When the user lets go of a rope descender, its handle has to swing back to rest, even with no load on the rope. Design the spring for that. Plan from the handle's pivot, heights from the bottom of the spring's groove in the handle.

- The handle turns 110° clockwise, seen from the body's side, and the spring must return it with at least 50 N mm.
- Groove in the handle: 14.8 to 20.2 mm across and 5.8 mm deep, with the drive cam lying over it. With the handle at rest, the cam leaves the groove open from 0° to about 120°.
- Slot in the handle's groove: 2.6 mm wide, its outer wall 9.6 mm from the pivot and square to the 80° direction.
- Body: its back is at 11.8 mm. It has a blind 1.5 mm hole, 4.4 mm deep with a 4 mm countersink, at (9.3, 0.9) with the handle at rest.
- The spring is wound in the handle before the handle goes on. Until then its upper end can lean on the drive cam's edge at 0°.
- Target life 100,000 pulls, wet. 4,000 a year.

A torsion coil fills a ring groove well. Once fitted, this one is 1.1 mm stainless 301 spring wire on an 18 mm mean diameter, 3.75 turns at 1.16 mm pitch, so it stands about 5.5 mm high in the 5.8 mm groove. At full travel it tightens to about 15.5 mm inside and still clears the groove's core.

The lower end is a plain 9 mm leg that lies in the slot and needs no hook. The upper end has a short leg and an 11 mm upright tang, long enough to pass the drive cam and enter the body's hole as the handle is fitted.

Fitted 55° wound up, at about 1.1 N mm per degree, it gives 60 N mm at rest and 180 N mm at the stop. There the wire sees about 1,460 MPa. That is too much for 100,000 full strokes, so the life is missed if every pull goes to the stop. Shorter pulls are kinder; their life must be tested.

CAD program (FreeCAD, mm):

```python
"""Handle spring, fitted, with the handle at rest.

Heights start 1.2 mm below the bottom of the handle's groove.
"""

import math

import FreeCAD as App
import Part
from FreeCAD import Vector

HANDLE_SPRING = dict(wire=1.1, r=9, turns=3.75, pitch=1.16, legs=(9, 2.5), tang=11, z=1.95, start=80)


def spring_path(wire, r, turns, pitch, legs, tang, z, start):
    """A coil with a straight leg at each end, and an upright tang on the last."""
    up = Vector(0, 0, 1)
    coil = Part.makeHelix(pitch, pitch * turns, r).translated(Vector(0, 0, z)).Edges[0]
    first, last = coil.valueAt(coil.FirstParameter), coil.valueAt(coil.LastParameter)
    way = coil.tangentAt(coil.LastParameter)

    tip = first - coil.tangentAt(coil.FirstParameter) * legs[0]
    knee = last + way * legs[1]
    bend_r = 1.5 * wire
    half_angle = way.getAngle(up) / 2
    setback = bend_r * math.tan(half_angle)
    bend_start = knee - way * setback
    bend_mid = knee + (up - way).normalize() * (bend_r / math.cos(half_angle) - bend_r)
    bend_end = knee + up * setback

    path = Part.Wire(
        [
            Part.makeLine(tip, first),
            coil,
            Part.makeLine(last, bend_start),
            Part.Arc(bend_start, bend_mid, bend_end).toShape(),
            Part.makeLine(bend_end, knee + up * tang),
        ]
    )
    return path.rotated(Vector(0, 0, 0), up, start)


spring = HANDLE_SPRING

path = spring_path(**spring)
leg = path.Edges[0]
profile = Part.Wire(
    Part.Circle(
        leg.valueAt(leg.FirstParameter), leg.tangentAt(leg.FirstParameter), spring["wire"] / 2
    ).toShape()
)
result = path.makePipeShell([profile], True, False)
Part.show(result)
```
